Under the nose of a robot's outer arm, a spline nut sticks out and turns at up to 330 rpm. Cover it so that fingers and dirt stay away from the bearing. The arm's machined underside is the datum, and depths count down from it. The nut's fixed outer ring is 47.96 mm in diameter and ends at 7 mm. Its turning sleeve, 35.96 mm in diameter, goes on to 31 mm, where a 38 mm collar on the shaft comes up against it at the top of the stroke. The arm offers four M3 threads, 8 mm deep, on a 78 mm circle. There is no load beyond a knock. It is in plain view, so make it white; 500 a year.

The fixed ring is a ready-made pilot, so I bore the cover 48 mm to sit on it. That centres the piece well enough to run the lower bore at 37 mm, only 0.5 mm clear of the turning sleeve. The step between the two bores stays 0.5 mm below the ring, so the flange seats on the arm and not on the bearing.

The outside steps down with what is inside: 88 mm at the flange, then 68, then 48 mm. It ends at 27 mm depth, 4 mm short of the rising collar. The flange is 3.5 mm thick, enough to sink the M3 heads and keep 1.6 mm under them. It is turned from 6061 tube, since everything but the screw holes is round, and painted white. The 48 mm bore is plugged for painting and stays bare: it has only 0.04 mm to spare on the ring, and even a thin coat, 0.03 mm on the wall, would take 0.06 mm off its diameter.

The model, in CadQuery:

```python
"""Nose boss.

Heights count up from the table that the robot stands on; the arm's underside is at z = 236, and the boss hangs down from it.
"""

import cadquery as cq

CLEAR = {3: 3.4, 4: 4.5, 5: 5.5, 6: 6.6, 8: 9}
SINK = 2.24  # ISO 10642 head, in diameters
LEAD_IN = 0.5
NUT_D = 48
NUT_FLANGE_T = 6
NUT_RING_L = 21
J2_FACE_Z = 236
SPLINE_SEAT_Z = 244
BOSS_STEPS = [(88, 232.5), (68, 225), (48, 209)]
SPLINE_SEAT_D = 36


def step_down(d, z, c):
    """A round step from the arm's underside down to z, chamfered at its lower rim."""
    return (
        cq.Workplane("XY", origin=(0, 0, z))
        .circle(d / 2)
        .extrude(J2_FACE_Z - z)
        .faces("<Z")
        .edges()
        .chamfer(c)
    )


(flange, z1), (step, z2), (tip, z3) = BOSS_STEPS
bore, floor = SPLINE_SEAT_D / 2 + 0.5, SPLINE_SEAT_Z + NUT_FLANGE_T - NUT_RING_L - 0.5

boss = (
    step_down(flange, z1, LEAD_IN)
    .union(step_down(step, z2, 2 * LEAD_IN))
    .union(step_down(tip, z3, 2 * LEAD_IN))
)

# nut recess, with its lead-in, and the bore below it
boss = (
    boss.faces(">Z")
    .workplane(origin=(0, 0, J2_FACE_Z))
    .hole(NUT_D, J2_FACE_Z - floor)
    .faces(">Z")
    .edges(cq.selectors.RadiusNthSelector(0))
    .chamfer(LEAD_IN)
    .faces(">Z")
    .workplane(origin=(0, 0, J2_FACE_Z))
    .hole(2 * bore)
)

# screws, countersunk from below the flange
boss = (
    boss.copyWorkplane(cq.Workplane("YX", origin=(0, 0, z1)))
    .polarArray(78 / 2, 45, 360, 4)
    .cskHole(CLEAR[3], SINK * 3, 90)
)

result = boss
```
